A removable lid for the top of a sealed fuel cell housing, lifted off by hand for service. Origin at the middle of the opening, x lengthwise, millimetres.
- It lies between two end plates whose inner faces are at x ±270.
- M5 button-head screws, 10 long, heads 9.5 across and 2.75 high: y ±236, seven at 70 pitch about x 0; x -262 at y -223, -150, -110, -7, 62, 112, 163, 223; x 263 at y -220, -151, -80, -9, 55, 110, 175, 220.
- It presses a 2 mm cord lying in the housing's groove, 500 x 454.
- The housing is 466 wide, with round screw columns of radius 8 and prying tabs, 70 long, out to y ±244 at x -105 and 175.
- Inside pressure reaches 0.2 bar in a fault.
- Road spray outside; 1,000 a year.

At 0.2 bar the area inside the cord pushes up with 4.5 kN (500 x 454 mm x 0.02 MPa), about 150 N for each of the 30 screws. A flat 4.76 mm sheet bends at about 60 MPa (0.33 x 0.02 x 454² / 4.76²), so I laser cut it from 5052-H32. It weighs about 3.2 kg.

The underside stays flat, because the groove is in the housing. The sheet is 538 long, 1 mm clear of each end plate. Its edge follows the screw columns and reaches out over the prying tabs, so a blade can part the joint there.

The screw heads sink into milled recesses, 17 wide and 2.5 deep, and stand only 0.25 proud. Every screw is 6 to 8 mm from the edge, where a closed recess of that width would break through, so I run each one out to the edge. Under the heads 2.26 mm of metal remains. The mill then breaks the edges.

The part in build123d (millimetres):

```python
"""Lid."""

import math
from build123d import *

CLEARANCE = {3: 3.2, 4: 4.5, 5: 5.5, 6: 6.6, 8: 9, 10: 10.5}
END_T = 22
CASE_L = 540
CASE_X0, CASE_X1 = END_T, END_T + CASE_L
MID_X = (CASE_X0 + CASE_X1) / 2
EDGE_BREAK = 0.3  # on the cut edges of plates and covers; it is drawn only at the lips of open recesses
FRONT_R = 4
BLEND_R = 2
RIM_Y = 233
CROSS_BAR = 26
HATCH_L = CASE_L - 2 * CROSS_BAR
LID_T, LID_GAP, LID_SINK, LID_SINK_D, LID_SINK_OUT = 4.76, 1, 2.5, 17, 14
LID_SCREW_PITCH, LID_SCREW_Y, COLUMN_R = 70, 236, 8
LID_SIDE_X = [MID_X + (k - 3) * LID_SCREW_PITCH for k in range(7)]
LID_SIDE_SCREWS = [(x, s * LID_SCREW_Y) for s in (-1, 1) for x in LID_SIDE_X]
LID_FRONT_SCREWS = [(CASE_X0 + 8, y) for y in (-223, -150, -110, -7, 62, 112, 163, 223)]
LID_REAR_SCREWS = [(CASE_X1 - 7, y) for y in (-220, -151, -80, -9, 55, 110, 175, 220)]
LID_SCREWS = LID_SIDE_SCREWS + LID_FRONT_SCREWS + LID_REAR_SCREWS
PRY_TAB_X = [LID_SIDE_X[k] + LID_SCREW_PITCH / 2 for k in (1, 5)]
PRY_TAB_Y = 244
UP = (Align.CENTER, Align.CENTER, Align.MIN)


def between_heads(outline, sinks, lip):
    """What stands between the recesses for the screw heads. The lips of those that are open to the edge are rounded."""
    with BuildSketch(mode=Mode.PRIVATE) as face:
        add(outline)
        add(sinks, mode=Mode.SUBTRACT)
        edge = outline.wire()
        fillet([c for c in face.vertices(Select.LAST) if edge.distance_to(c) < 0.01], lip)
    return face.sketch


def lid_sinks():
    """Each screw head sits in a recess that is open to the edge."""
    with BuildSketch(mode=Mode.PRIVATE) as sinks:
        for x, y in LID_SCREWS:
            out_x = math.copysign(LID_SINK_OUT, x - MID_X) * ((x, y) not in LID_SIDE_SCREWS)
            out_y = math.copysign(LID_SINK_OUT, y) * (abs(y) > RIM_Y - LID_SINK_D)
            with Locations((x - MID_X + out_x / 2, y + out_y / 2)):
                if out_x and out_y:
                    RectangleRounded(LID_SINK_D + LID_SINK_OUT, LID_SINK_D + LID_SINK_OUT, LID_SINK_D / 2)
                else:
                    SlotCenterToCenter(LID_SINK_OUT, LID_SINK_D, rotation=0 if out_x else 90)
    return sinks.sketch


def lid_outline():
    with BuildSketch(mode=Mode.PRIVATE) as outline:
        RectangleRounded(CASE_L - 2 * LID_GAP, 2 * RIM_Y, FRONT_R)
        with Locations(*[(x - MID_X, y) for x, y in LID_SIDE_SCREWS]):
            Circle(COLUMN_R)
        with Locations(*[(x - MID_X, 0) for x in PRY_TAB_X]):
            Rectangle(LID_SCREW_PITCH, 2 * PRY_TAB_Y)
        fillet([c for c in outline.vertices() if math.isclose(abs(c.Y), RIM_Y) and abs(c.X) < HATCH_L / 2], BLEND_R)
    return outline.sketch


def lid_face():
    return between_heads(lid_outline(), lid_sinks(), EDGE_BREAK)


with BuildPart() as lid:
    extrude(lid_outline(), amount=LID_T - LID_SINK)
    extrude(Plane.XY.offset(LID_T) * lid_face(), amount=-LID_SINK)
    with Locations(*[(x - MID_X, y) for x, y in LID_SCREWS]):
        Cylinder(CLEARANCE[5] / 2, LID_T, align=UP, mode=Mode.SUBTRACT)

result = lid.part
```
